This part roofs the front of a wafer-frame rack, so fingers can't reach the top wafer. Datum: x back from the rack's front, y from its centreline.
- Wafer below: 300 mm across, centre at x 200.
- Side grooves: 3.4 mm high, floors at y ±189, starting near x 88. Set screws press down at x 97, y ±186.
- The next top piece begins at x 141.
- On each side an upright 3 mm wire sweeps a 45.5 mm radius about x 39, y ±188, and must pass freely.
- A card pocket is welded on by four tabs, 6 x 1.5 mm: at x 70.5, y ±57.25, lengthwise; at x 132.75, y ±47, crosswise.
- Rinse water must drain through; no opening over 12 mm.
- 600 a year, 15 to 60 °C.

Flat work with many holes suits laser cutting, with no tool to pay for. The sheet is 5052-H32, which welds well, and 3 mm thick to slide in a 3.4 mm groove. It is anodised after the pocket is welded on.

The wire shapes the outline. Its outer side sweeps 47 mm from its hinge; the wide part starts at x 88, 49 mm away, which leaves 2 mm. Ahead of that the sheet tapers from 140 to 100 mm either side of centre and ends at x 18, still covering the wafer, whose edge begins at x 50.

Edges at y ±188.5 leave 0.5 mm to each groove floor. Twenty-two 10 mm holes drain water; none lie under the card pocket. The tab slots are 7 × 2.5 mm, 0.5 mm of play all round, which the welds fill.

CAD program (CadQuery, mm):

```python
"""Front cover. Origin in the plane of the underside, at the cassette's front."""

import cadquery as cq

LENGTH = 390
WIDTH = 386
PLATE_T = 12
STEP_X = 88
MID_X = LENGTH / 2
SPAN = WIDTH - 2 * PLATE_T
BRIDGE_W = 108
COVER_T, COVER_GAP, COVER_R = 3, 0.5, 1.5
NOSE_X, NOSE_Y, NOSE_R, SHOULDER_Y = 18, 100, 12, 140
VENT_D, VENT_PITCH, ROW_PITCH = 10, 29.3, 25.4
NOSE_ROW_X = 36.5
FRONT_ROW_X = 79.5
NOSE_VENTS = (6,)
FRONT_VENTS = (9, 10, 11)
GROOVE_DEPTH = 8
COVER_Y = SPAN / 2 + GROOVE_DEPTH - COVER_GAP
FRONT_END = MID_X - BRIDGE_W / 2 - COVER_GAP
HOLDER_X = 97.5
HOLDER_L = 66
HOLDER_W = 116
HOLDER_T = 1.5
HOLDER_R = 1.5
TAB_W, REAR_TAB_Y = 6, 47
SIDE_TAB_X, TAB_PLAY = -27, 0.5  # tabs plug-welded into the cover from below
SIDE_TAB_Y = (HOLDER_W - HOLDER_T) / 2
REAR_TAB_X = HOLDER_L / 2 + HOLDER_R + HOLDER_T / 2


def vents(first_x, counts):
    """Staggered rows of holes, each centred across the cassette."""
    return [(first_x + row * ROW_PITCH, (i - (count - 1) / 2) * VENT_PITCH) for row, count in enumerate(counts) for i in range(count)]


def front_vents():
    beside_holder = [(x, y) for x, y in vents(FRONT_ROW_X, FRONT_VENTS) if abs(y) > HOLDER_W / 2 + VENT_D]
    return vents(NOSE_ROW_X, NOSE_VENTS) + beside_holder


half = [(NOSE_X, NOSE_Y), (STEP_X, SHOULDER_Y), (STEP_X, COVER_Y), (FRONT_END, COVER_Y)]
slot = TAB_W + 2 * TAB_PLAY, HOLDER_T + 2 * TAB_PLAY

cover = (
    cq.Workplane("XY")
    .polyline([(x, -y) for x, y in half] + half[::-1])
    .close()
    .extrude(COVER_T)
)
cover = cover.edges("|Z").edges("<X").fillet(NOSE_R)
cover = cover.edges("|Z").filter(lambda e: e.Center().x > STEP_X - COVER_R).fillet(COVER_R)
cover = cover.faces(">Z").workplane(origin=(0, 0, 0)).pushPoints(front_vents()).hole(VENT_D)

# Slots for the card holder's tabs
cover = (
    cover.faces(">Z")
    .workplane(origin=(0, 0, 0))
    .pushPoints([(HOLDER_X + SIDE_TAB_X, y) for y in (-SIDE_TAB_Y, SIDE_TAB_Y)])
    .rect(*slot)
    .cutThruAll()
)
cover = (
    cover.faces(">Z")
    .workplane(origin=(0, 0, 0))
    .pushPoints([(HOLDER_X + REAR_TAB_X, y) for y in (-REAR_TAB_Y, REAR_TAB_Y)])
    .rect(*reversed(slot))
    .cutThruAll()
)

result = cover
```
